- Post that carries a heated deck above a cool moving carrier, and keeps the heat from the bearings below.
- Datum: post axis, at the carrier's top face.
- Below: a socket in the carrier, 8 mm across and 3 mm deep, with an M4 thread in its floor.
- Above: the deck's underside at 12 mm, with a recess 13.5 mm across and 1 mm deep.
- In two places a long stainless steel M4 screw passes through deck and post. In the other two a short M4 socket screw (head 7 x 4 mm) holds the post alone and must stay clear of the deck. The same post must suit both.
- Deck at up to 70 °C, carrier at 25 to 50 °C.
- Side load about 5 N, reversing at up to 1,200 a minute.
- 6,000 a year.

Heat sets the material. Glass-filled PPS conducts roughly 0.4 W/mK and stays stiff at 70 °C. The post is a tube about 12 mm across with a wall of 2.15 mm, or 68 mm² of section, so at 45 K it passes about 0.1 W. An aluminium tube of this size would pass some hundreds of times as much. The long screw passes more than the post round it: at 16 W/mK, with 8.8 mm² of section and 18 mm from its head to the carrier's thread, about 0.35 W. Four posts and two long screws together let through about 1.1 W.

The tube stands on a 3 mm floor with a 4.4 mm hole. The long screw runs straight through. The short screw's head sits on the floor inside the 7.8 mm bore, well below the deck, so one moulding does both jobs.

A foot 2.7 mm long enters the 3 mm socket and leaves the shoulder to seat first. The body is 13 mm high, 12 for the gap and 1 for the recess. All upright faces have draft, and the core enters from above.

The part in CadQuery (millimetres):

```python
"""Deck spacer."""

import math
import cadquery as cq

DECK_Z = 96.5
BASE_Z = 10
BASE_T = 6
FLOOR = BASE_Z + BASE_T
SPIGOT_H = 2.5
SPINDLE_Z = FLOOR - SPIGOT_H
SHOULDER = 63.5
CARRIER_T = 10
PIN_SINK = 2.5
PIN_Z = SPINDLE_Z + SHOULDER
CARRIER_TOP = PIN_Z - PIN_SINK + CARRIER_T
SPACER_D, SPACER_FLOOR, SPACER_SOCKET, SPACER_RECESS = 12, 3, (8, 3), (13.5, 1)  # a socket in the carrier and a recess in the deck locate each spacer
SPACER_H, SPACER_FOOT = DECK_Z + SPACER_RECESS[1] - CARRIER_TOP, SPACER_SOCKET[1] - 0.3


def tan(angle):
    return math.tan(math.radians(angle))


# a hollow post that keeps the deck's heat from the bearings
spacer = (
    cq.Workplane("XZ")
    .polyline([
        (4.4 / 2, -SPACER_FOOT),
        ((SPACER_SOCKET[0] - 0.15) / 2 - SPACER_FOOT * tan(0.6), -SPACER_FOOT),
        ((SPACER_SOCKET[0] - 0.15) / 2, 0),
        (SPACER_D / 2, 0),
        (SPACER_D / 2 + SPACER_H * tan(1), SPACER_H),
        (7.8 / 2 + (SPACER_H - SPACER_FLOOR) * tan(1), SPACER_H),
        (7.8 / 2, SPACER_FLOOR),
        (4.4 / 2 + (SPACER_FLOOR + SPACER_FOOT) * tan(0.6), SPACER_FLOOR),
    ])
    .close()
    .revolve(360, (0, 0), (0, 1))
)

result = spacer
```
